Lower half of a drone battery's case; a lid of equal depth closes it permanently. Datum: the pack's centre, y toward the contacts.

- The 600 g pack slides along y between side guides 88.6 mm apart and runners 41.5 mm apart.
- Each guide has a window from y = −24.6 to −15.6, 26 mm high. The pack locks there and is released by squeezing with one hand.
- The left guide carries a rib, 3 mm proud and 1.6 thick, 16 mm below centre. Only a correctly turned pack may pass it.
- Contents: cells 66 × 102 × 33.6 mm, which may swell by 10%, a soft open-cell foam pad 56 × 90 × 3 mm under and over them, and an upright 83 × 36.5 × 1.6 mm board at each end, the front one with 3.1 × 5.85 mm cut from its lower left corner to clear the rib's passage.
- Centred at mid-height: a 30 × 10 mm connector in front; behind, a 13 mm button and four 3 × 9 mm lights.
- Flame-retardant, 2,000 a year.

Flame-retardant PC-ABS is tough enough for drops and for bending latches, and it welds. The case is 88 × 139 mm and this half 20.5 deep, with 1.6 mm walls. Two halves leave 4.2 mm over the cells, above the 3.4 asked. The two pads, 6 mm thick in all, fill that room and at full swelling are pressed to 0.8 mm, which soft open-cell foam allows.

The split passes through the connector, button and light openings, so each half moulds them without side cores. A lip with a pointed ridge locates the lid and melts in welding.

Each latch is a 3 mm arm in a side recess, with a thumb pad at its end. Its barb catches 1.1 mm in the window and leads in at 17°. With the pack pushed to one side it bends 1.4 mm at 22.6 mm from its rounded root: strain 1.5 × 3 × 1.4 / 22.6² = 1.2%, which this plastic bears repeatedly if the root is rounded. Sharp corners there can double the strain and crack the arm in use, so both have a 1.5 mm radius, half the arm's thickness; the outer one runs out within 0.1 mm of the case's side.

A 3.5 × 6 mm rebate in the lower left edge passes the rib. Inside, ribs stop the cells with 1 mm at each end, and slots hold the boards.

CAD program (CadQuery, mm):

```python
"""Battery tub."""

import math

import cadquery as cq

BOARD_T = 1.6
CONTACT_BODY = (30, 10)
PACK = (88, 139, 41)
PACK_WALL, PACK_CORNER, PACK_EDGE = 1.6, 5, 2.5
RECESS_X, RECESS_Y = 37.6, (-46, 0)
KEYWAY = (3.5, 6)  # a rebate in the lower left edge passes the guide's rib; any other way round, the pack stops at the mouth
LATCH_X = (40.6, 43.6)
LATCH_H = 11
LATCH_TIP = -42
BARB_X = 45.4
BARB_Y = -24
ROOT_R, ROOT_SINK = 1.5, 0.1  # radius where a latch arm meets the case; how far its foot stays inside the case's drafted faces
SEAM_LIP, SEAM_GAPS = 1, (64, 34)  # the lip that locates the lid, and its breaks at the rear and front openings
WELD_RIDGE = 0.35
BUTTON_X, BUTTON_D = 22, 13
LIGHTS, LIGHT = [-27 + 9.5 * k for k in range(4)], (3, 9)
CELL = (66, 102, 5.6)
CELL_Y = -6
CELL_STOP, CELL_PLAY = (20, 1.2, 6), 1  # a rib at each end of the cells
BMS_Y, GAUGE_Y = 58.7, -61.4  # front and rear board: y of the face toward the cells


def pack_outline(inset):
    x, y, recess = PACK[0] / 2 - inset, PACK[1] / 2 - inset, RECESS_X - inset
    right = [(x, -y), (x, RECESS_Y[0] - inset), (recess, RECESS_Y[0] - inset), (recess, RECESS_Y[1] + inset), (x, RECESS_Y[1] + inset), (x, y)]
    points = right + [(-a, b) for a, b in reversed(right)]
    return cq.Sketch().polygon(points + points[:1]).vertices(">Y or <Y").fillet(PACK_CORNER - inset).reset()


def pack_block(inset, height):
    """The outline drawn out from the seam with 1 degree of draft."""
    draft = abs(height) * math.tan(math.radians(1))
    end = pack_outline(inset + draft).moved(cq.Location((0, 0, height)))
    return cq.Workplane().placeSketch(pack_outline(inset), end).loft()


def keyway(inset):
    """The rebate in the tub; with an inset, also the wall behind it."""
    width, height = 2 * (KEYWAY[0] + inset), 2 * KEYWAY[1]
    growth = 2 * height * math.tan(math.radians(1))
    return (
        cq.Workplane(origin=(-PACK[0] / 2, RECESS_Y[1] - 1 + PACK[1] / 2, KEYWAY[1] + inset - PACK[2] / 2))
        .rect(width, PACK[1])
        .workplane(offset=-height)
        .rect(width + growth, PACK[1] + growth)
        .loft()
    )


def pack_body(side):
    body = pack_block(0, side * PACK[2] / 2).faces(">Z" if side > 0 else "<Z").edges().fillet(PACK_EDGE)
    if side < 0:
        body = body.cut(keyway(0))
    return body


def pack_shell(side):
    """The half of the case above (1) or below (-1) the seam, with slots for both boards and half of each opening."""
    depth, inner_x = PACK[2] / 2 - PACK_WALL, PACK[0] / 2 - PACK_WALL
    room = pack_block(PACK_WALL, side * depth)
    if side < 0:
        room = room.cut(keyway(PACK_WALL))
    for middle in (BMS_Y + BOARD_T / 2, GAUGE_Y - BOARD_T / 2):
        ribs = (
            cq.Workplane(origin=(0, middle, side * depth))
            .rarray(2 * inner_x - 2.4, BOARD_T + 1.8, 2, 2)
            .rect(3.4, 1.5)
            .extrude(-side * (depth - 3), taper=0.6)
        )
        room = room.cut(ribs)

    stops = (
        cq.Workplane(origin=(0, CELL_Y, side * depth))
        .rarray(1, CELL[1] + 2 * CELL_PLAY + CELL_STOP[1], 1, 2)
        .rect(*CELL_STOP[:2])
        .extrude(-side * CELL_STOP[2], taper=1)
    )
    button_and_lights = (
        cq.Workplane("XZ", origin=(0, -PACK[1] / 2, 0))
        .pushPoints([(BUTTON_X, 0)])
        .circle(BUTTON_D / 2)
        .pushPoints([(x, 0) for x in LIGHTS])
        .slot2D(LIGHT[1] + 0.2, LIGHT[0] + 0.2, 90)
        .extrude(-PACK_WALL - 0.5)
    )
    wide, high = CONTACT_BODY[0] / 2 + 0.2, side * (CONTACT_BODY[1] / 2 + 0.1)
    contacts = (
        cq.Workplane("XZ", origin=(0, PACK[1] / 2, 0))
        .polyline([(-wide - 0.1, 0), (wide + 0.1, 0), (wide, high), (-wide, high)])
        .close()
        .extrude(PACK_WALL + 0.5, both=True)
    )
    return pack_body(side).cut(room).union(stops).cut(button_and_lights).cut(contacts)


def seam_band(outer, inner, height, play=0):
    """A band along the wall between two insets, broken at the openings."""
    band = cq.Workplane().placeSketch(pack_outline(outer)).extrude(height)
    band = band.cut(cq.Workplane().placeSketch(pack_outline(inner)).extrude(height))
    for gap, end in zip(SEAM_GAPS, (-1, 1)):
        band = band.cut(cq.Workplane().center(0, end * PACK[1] / 2).rect(gap + play, PACK[1]).extrude(height))
    return band


inner, outer = LATCH_X
root = RECESS_Y[1] + 1
foot = RECESS_Y[1] + ROOT_SINK
side_x = PACK[0] / 2 - ROOT_SINK  # the outer radius runs out at the case's side
side_y = foot - ROOT_R + math.sqrt(ROOT_R**2 - (outer + ROOT_R - side_x) ** 2)

# latch arms, each with a thumb pad and a barb that leads in at 17 degrees, catches 1.1 deep and can be drawn in 1.8
arm = (
    cq.Workplane()
    .moveTo(inner - ROOT_R - 0.5, root)
    .lineTo(inner - ROOT_R - 0.5, foot)
    .lineTo(inner - ROOT_R, foot)
    .tangentArcPoint((inner, foot - ROOT_R), relative=False)
    .lineTo(inner, BARB_Y)
    .lineTo(inner + 1.4, LATCH_TIP)
    .lineTo(outer + 1.4, LATCH_TIP)
    .lineTo(outer + 1.4, LATCH_TIP + 9)
    .lineTo(outer, LATCH_TIP + 12)
    .lineTo(outer, BARB_Y)
    .lineTo(BARB_X, BARB_Y)
    .lineTo(BARB_X, BARB_Y + 1)
    .lineTo(outer, BARB_Y + 7)
    .lineTo(outer, foot - ROOT_R)
    .tangentArcPoint((side_x, side_y), relative=False)
    .lineTo(side_x, root)
    .close()
    .val()
)
arm_end = arm.offset2D(-LATCH_H * math.tan(math.radians(0.6)), "intersection")[0].moved(cq.Location((0, 0, -LATCH_H)))
latch = cq.Workplane(obj=cq.Solid.makeLoft([arm, arm_end]))

tub = (
    pack_shell(-1)
    .union(latch)
    .union(latch.mirror("YZ"))
    .union(seam_band(PACK_WALL / 2, PACK_WALL, SEAM_LIP + WELD_RIDGE, 0.4))
)
tub = tub.faces(">Z").edges().filter(lambda edge: edge.Length() > PACK_WALL).chamfer(WELD_RIDGE)

result = tub
```
